An AC contactor needs the fixed half of its magnet. It sits on a rubber pad in a moulded pocket, inside the coil, and draws down a matching armature.

- Coil: 1,250 turns, 120 V, 60 Hz; flux density at most 1.4 T.
- Bobbin: bore 14.4 × 20.9 at its narrow end, flange 31.4 wide; its underside lies 8 mm above the magnet's underside.
- Pocket: 48.6 × 21.1 mm.
- Armature: three poles that meet this part 21 mm above its underside. Its middle pole is already set back to leave a lasting gap.
- Sealed pull about 120 N, without chatter as the current passes zero. Closed copper rings, 1.5 mm thick, may be set into the poles.
- Millions of blows are not expected, but the faces must stay flat.
- One per contactor, 20,000 a year.

Alternating flux asks for thin sheet, so the core is a stack of 0.5 mm M400-50A laminations, 20 thick, punched and interlocked in the die. It is an E, 48 wide and 21 high.

The middle limb is 14 wide, to enter the bobbin. Its flux density is 120 / (4.44 × 60 × 1,250 × 14 × 20 × 10⁻⁶) = 1.29 T. Each outer limb carries half of that flux and is 8 wide, so it sees 1.13 T. The limbs leave a 32 mm opening for the 31.4 flange, and the yoke is 8 high to meet the bobbin.

Against chatter, each outer pole has a slot 1.7 wide and 2.5 deep for a copper ring. It sets off the outer 4 mm, about 63% of the remaining face, where the ring delays the flux so that the pull never falls to nothing.

All three pole faces are ground in one pass, so that they lie in one plane.

CAD program (build123d, mm):

```python
"""Magnet core."""

from build123d import *

PLAY = 0.2
MAGNET_W = 48
MAGNET_STACK = 20
MAGNET_LEG = 8
MAGNET_CORE = 14
MAGNET_H = 21
SHADED, SHADING_T, SHADING_SLOT = 4, 1.5, 2.5


def both_sides(half):
    """The right half of a profile, followed by its mirror image."""
    return [*half, *[(-p[0], *p[1:]) for p in reversed(half)]]


def outline(corners):
    """A polygon; a third number at a corner is its radius."""
    with BuildSketch() as sketch:
        Polygon(*[c[:2] for c in corners], align=None)
        for corner in corners:
            if len(corner) > 2 and corner[2]:
                fillet(sketch.vertices().sort_by_distance((*corner[:2], 0))[0], corner[2])
    return sketch.sketch


def rects(width, height, at=((0, 0),), r=0):
    with BuildSketch() as sketch:
        with Locations(*at):
            RectangleRounded(width, height, r) if r else Rectangle(width, height)
    return sketch.sketch


def pad(sketch, span, plane=Plane.XY, draft=0, mode=Mode.ADD):
    """Extrudes a sketch between two heights over a plane; with draft it narrows toward the second."""
    height = span[1] - span[0]
    solids = extrude(sketch, amount=abs(height), dir=(0, 0, 1), mode=Mode.PRIVATE).solids()
    if draft:
        solids = [solid.draft(solid.faces().filter_by(Plane.XY, reverse=True), Plane.XY, draft) for solid in solids]
    place = plane.offset(span[0]).location
    add([place * (solid if height > 0 else solid.mirror(Plane.XY)) for solid in solids], mode=mode)


def pad_y(sketch, span, draft=0, mode=Mode.ADD):
    """A sketch in x and z, extruded along y."""
    pad(sketch, (-span[0], -span[1]), Plane.XZ, draft, mode)


def cut_y(sketch, span, draft=0):
    pad_y(sketch, span, draft, Mode.SUBTRACT)


def e_section(width, height, leg, core):
    """An E lamination with its yoke on the x axis."""
    return outline(both_sides([(width / 2, 0), (width / 2, height), (width / 2 - leg, height), (width / 2 - leg, leg), (core / 2, leg), (core / 2, height)]))


stack = (-MAGNET_STACK / 2, MAGNET_STACK / 2)
slot = SHADING_T + PLAY
with BuildPart() as magnet:
    pad_y(e_section(MAGNET_W, MAGNET_H, MAGNET_LEG, MAGNET_CORE), stack)
    cut_y(rects(slot, 2 * SHADING_SLOT, [(s * (MAGNET_W / 2 - SHADED - slot / 2), MAGNET_H) for s in (-1, 1)]), stack)

result = magnet.part
```
